Design the fixed half of a small brushless motor that drives a drone's propeller at up to 32,000 rpm. Heights are from the top face of the arm it stands on.

Four M3 screws come up through the arm on a 16 mm circle and end 3.5 mm above it. Two bearings, 4 x 9 x 4 mm, carry the shaft: the lower one's underside is at 0.6 mm, the upper one's top at 13 mm. Propeller thrust pulls the shaft up with 16 N, and the lower bearing takes it. A wound stator with an 11.05 mm bore sits from 5.3 to 12.3 mm and is bonded on; peak torque is 0.19 N m. Its coils begin at 13.8 mm diameter and hang down to 3.9 mm. The spinning bell's rim, 26.6 mm inside, comes down to 4.1 mm.

Expect dust, heat and crashes. 12,000 a year.

Two bearing seats and a stator seat must share one axis, so the base is turned from 7075-T6 bar, and then its foot is milled and tapped.

A tube 11 mm across and 13 mm high carries the stator with 0.025 mm a side for adhesive. A shoulder 12.4 mm across sets the stator at 5.3 mm and stays inside the coils. Bearing seats are 8.99 mm, a light press, which leaves a 1 mm wall. Between them the bore steps in to 7.8 mm. The lower bearing pushes up against that step, so thrust does not rely on the press fit.

The foot is 3.5 mm thick, so the screws use all of its thread and end flush, 0.4 mm below the coils and 0.6 mm below the bell. Metal is needed only round the screws, so the foot is a 14 mm disc with four lobes of 2.8 mm radius. The gaps between them also let air into the motor.

CAD program (build123d, mm):

```python
"""Motor base."""

from math import cos, hypot, radians
from build123d import *

CORNERS = [(1, -1), (-1, -1), (-1, 1), (1, 1)]  # signs of x and y at the four screw holes
MOTOR_PCD = 16
BEARING_D = 9
BEARING_W = 4
HOUSING_D = BEARING_D - 0.01
FOOT_T, FOOT_D, LOBE_R, LOBE_BLEND = 3.5, 14, 2.8, 2
TUBE_D, TUBE_H, TUBE_STEP_D, SHOULDER_D = 11, 13, 7.8, 12.4
LOW_BEARING_Z = 0.6
STATOR_Z = 5.3
LEAD_IN = 0.3
UP = (Align.CENTER, Align.CENTER, Align.MIN)


def square(side, y=0.0):
    return [(sx * side / 2, y + sy * side / 2) for sx, sy in CORNERS]


MOTOR_HOLES = square(MOTOR_PCD * cos(radians(45)))


def turned(profile):
    """The half section through (radius, z) points, ready to revolve."""
    with BuildSketch(Plane.XZ) as section:
        Polygon(*profile, align=None)
    return section.sketch


def motor_foot():
    with BuildSketch() as foot:
        Circle(FOOT_D / 2)
        with PolarLocations(MOTOR_PCD / 4, 4, 45):
            SlotCenterToCenter(MOTOR_PCD / 2, 2 * LOBE_R)
        fillet([v for v in foot.vertices() if abs(hypot(v.X, v.Y) - FOOT_D / 2) < 0.01 and abs(v.Y) > 0.01], LOBE_BLEND)
    return foot.sketch


tube, seat, step = TUBE_D / 2, HOUSING_D / 2, TUBE_STEP_D / 2
with BuildPart() as base:
    extrude(motor_foot(), FOOT_T)
    revolve(turned([(0, 0), (SHOULDER_D / 2, 0), (SHOULDER_D / 2, STATOR_Z), (tube, STATOR_Z), (tube, TUBE_H - LEAD_IN), (tube - LEAD_IN, TUBE_H), (0, TUBE_H)]), Axis.Z)
    low, high = LOW_BEARING_Z + BEARING_W, TUBE_H - BEARING_W
    revolve(turned([(0, 0), (seat + LEAD_IN, 0), (seat, LEAD_IN), (seat, low), (step, low), (step, high), (seat, high),
                    (seat, TUBE_H - LEAD_IN), (seat + LEAD_IN, TUBE_H), (0, TUBE_H)]), Axis.Z, mode=Mode.SUBTRACT)
    with Locations(*MOTOR_HOLES):
        Cylinder(1.5, FOOT_T, align=UP, mode=Mode.SUBTRACT)  # M3

result = base.part
```
